A technician needs something to stop a crank from turning while he tightens its clamp nut to 2.5 N m. It goes in by hand from behind the machine, and lives inside the machine between uses.

Distances are from the rear wall's outer face, all on one line. The wall has a 6.5 mm hole. A 3 mm guide tab starts at 27 mm, with a 7.5 mm hole flared to 10 mm. The crank's collar starts at 53.5 mm; its 6.2 mm radial bore is also flared to 10 mm, over the first 1.9 mm, and ends on the motor shaft at 65 mm. The crank's axis is at 71 mm.

The storage bay is 86 mm long. Buffer may drip in there. Quantity: 1,000 a year.

A plain 6 mm pin slides in the 6.2 mm bore. It is 80 mm long: 65 mm goes in, 15 mm stays outside to hold, and it fits the 86 mm bay.

The straight bore grips the pin, which turns with the crank until a hole stops it. The wall's hole leaves it 0.25 mm a side and the guide tab's 0.75 mm, so the wall takes the nut's torque, 71 mm from the crank's axis: 2.5 / 0.071 = 35 N. Over the 55.4 mm from there to where the straight bore begins, this bends it to 35 x 55.4 / 21.2 = 92 MPa. A 5 mm pin would see 160 MPa. Annealed 303 yields at 190 MPa or more, twice the 92, so the bar need not be cold drawn for strength.

Both ends are turned to a 1.5 mm chamfer, so either end finds the flared holes. Stainless, passivated, needs no coating that would rub off in the bore.

The model, in CadQuery:

```python
"""Locking rod, along z from one of its ends, not from the wall's face. Pointed at both ends, so that either finds the collar."""

import cadquery as cq

LOCK_D, LOCK_L, LOCK_TIP = 6, 80, 1.5  # the rod that locks the crank, kept inside the machine
d = LOCK_D
length = LOCK_L
edge = LOCK_TIP

pin = cq.Workplane("XY").circle(d / 2).extrude(length).edges("%CIRCLE").chamfer(edge)

result = pin
```
